Inspectors reach into a transformer through a round opening in its cover. It needs a lid that can be taken off with one spanner and shuts tight again.

Neighbours, all on one axis:
- a welded steel ring, 168 mm outside and 116 mm inside, with six M8 threads evenly spaced on a circle of 146 mm;
- a rubber seal as wide as the ring, 3 mm thick, squeezed to 2.4 mm;
- a steel stop, 14 mm across, round each screw, which sets that squeeze.

Also required:
- pressure inside from 0.35 bar over to 0.36 bar under the air outside;
- rain must not stand in a hollow on top;
- outdoors for decades, -25 to +40 °C;
- 500 a year.

A flat disc does the job: it has no hollow to hold rain, and either face can go down. Taken as supported on the screw circle, 0.35 bar gives only 1.24 x 0.035 x 73² / 5² = 9 MPa in 5 mm steel and bends it by about 0.03 mm. The pressure therefore doesn't set the thickness. The seal does, as it pushes up between screws that are 73 mm apart, and a stiff disc keeps its squeeze even there.

The disc is 168 mm across, flush with the ring, so the seal is covered to its edge. Six holes of 9 mm on 146 mm let M8 screws pass with 1 mm of play, and the 14 mm stops still bear all round them.

I cut it from S235 by laser. Tumbling breaks the edges, so that the paint holds there.

The part in OpenSCAD (millimetres):

```openscad
// Hand hole lid.

$fn = 192;

hand_od = 168;
hand_pcd = 146;
hand_lid_t = 5;
hand_bolts = 6;
hole = 9;  // clearance for M8

linear_extrude(hand_lid_t)
    difference() {
        circle(d = hand_od);
        for (i = [0 : hand_bolts - 1])
            rotate(i * 360 / hand_bolts)
                translate([hand_pcd / 2, 0])
                    circle(d = hole);
    }
```
